A hand-squeezed air valve sits high on the handle of a floor jack, and this part carries it on the right face of the handle's 40 mm square steel tube. The valve stands parallel to the tube on a 16 mm shoulder, with an M12 stem 18 mm long below it and a nut 18 mm across flats and 6 mm high, which needs room for a spanner. The hose coupling ends 78 mm above the shoulder and may be tugged sideways with 100 N in wet, salty workshops; 400 a year.

A tug on the coupling bends the lug at the tube: 100 N × 78 mm = 7.8 Nm. With a root 26 mm wide and 6 mm thick that is 50 MPa, so a small S355 plate will do. It is laser cut, welded to the tube and painted with it.

The valve's hole is 22 mm from the tube. The nut's corners reach 10.4 mm from its centre, which leaves 11.6 mm beside the tube for a spanner's jaw. The end is rounded at 13 mm, so shoulder and nut both sit wholly on the plate.

The hole is 12.5 mm and passes the M12 stem freely. Plate and nut together take 12 mm of the 18 mm stem, so the nut has its full thread.

The model, in OpenSCAD:

```openscad
// Valve lug.

$fn = 96;

LUG_T = 6;
LUG_R = 13;
LUG_OUT = 22;
LUG_HOLE = 12.5;

r = LUG_R;
bore = LUG_HOLE;
thickness = LUG_T;

linear_extrude(height = thickness)
    difference() {
        union() {
            circle(r = r);
            translate([-LUG_OUT, -r])
                square([LUG_OUT, 2 * r]);
        }
        circle(d = bore);
    }
```
